- An arm on a servo's output disc that drives a link pin; an identical arm sits on the idler disc opposite.
- Disc: 28 mm across, eight M2.5 threads on a 22 mm circle, the first 22.5° from the arm's line. A screw head of 5.5 mm in the middle must stay reachable.
- Link pin: centre 35 mm from the servo's axis, with a 4.45 mm spigot 2.2 mm long, a shoulder behind it and an M3 thread in its end.
- The next plate is 7.5 mm from the disc's face, and screw heads must fit in that space too.
- Torque: 5.5 N m at stall, shared by the two arms. In the hip's swing drive the pin also pulls along the arm with 220 N.
- Indoors, dry.
- 120 a year.

Strength hardly matters here. Each arm carries 2.75 N m, and just outside the disc the section is about 21 × 3 mm, so bending is 1.65 N m / 220 mm³ = 7.5 MPa. In the swing drive the pull along the arm adds 220 N / 63 mm² = 3.5 MPa, which makes 11 MPa in all. The pin sets the thickness instead: 3 mm plate is deeper than the 2.2 mm spigot, so the end screw pulls the plate hard against the shoulder without bottoming on the spigot. Plate and screw heads together stay well inside 7.5 mm.

The outline runs from a 14.5 mm radius round the disc to 7.5 mm round the pin, with slightly waisted sides. It is laser-cut from 6061. Eight 2.7 mm holes take the disc's screws, and an 8.2 mm hole clears the middle one. Only the pin's 4.5 mm seat is reamed, because it alone has to locate.

The part in CadQuery (millimetres):

```python
"""Large crank."""

import math
import cadquery as cq

PLATE = 3  # thickness of the arm
CLEAR = {2: 2.2, 2.5: 2.7, 3: 3.2, 4: 4.3, 5: 5.3}  # clearance holes by thread
LARGE = dict(circle=22, screw=2.5)  # Dynamixel MX-64 faces
SPIGOT_SEAT = 4.5
BOSS_R = 7.5
CRANK = 35


def polar(r, angle, about=(0, 0)):
    return about[0] + r * math.cos(math.radians(angle)), about[1] + r * math.sin(math.radians(angle))


def lever(length, root_r, tip_r, waist):
    """Two round ends and a waisted shank between them."""
    lean = math.degrees(math.asin((root_r - tip_r) / length))
    slope = math.degrees(2 * math.atan(2 * waist / length))
    a, b = polar(root_r, 90 - lean - slope), polar(tip_r, 90 - lean + slope, (length, 0))
    return (
        cq.Workplane("XY")
        .moveTo(*a)
        .sagittaArc(b, -waist)
        .threePointArc((length + tip_r, 0), (b[0], -b[1]))
        .sagittaArc((a[0], -a[1]), -waist)
        .threePointArc((-root_r, 0), a)
        .close()
    )


servo = LARGE
root_r = 14.5
tip_hole = SPIGOT_SEAT

arm = (
    lever(CRANK, root_r, BOSS_R, 1.5)
    .extrude(PLATE)
    .faces(">Z")
    .workplane(origin=(0, 0, PLATE))
    .tag("top")
    .polarArray(servo["circle"] / 2, 22.5, 360, 8)
    .hole(CLEAR[servo["screw"]])
    .workplaneFromTagged("top")
    .hole(8.2)
    .workplaneFromTagged("top")
    .pushPoints([(CRANK, 0)])
    .hole(tip_hole)
)

result = arm
```
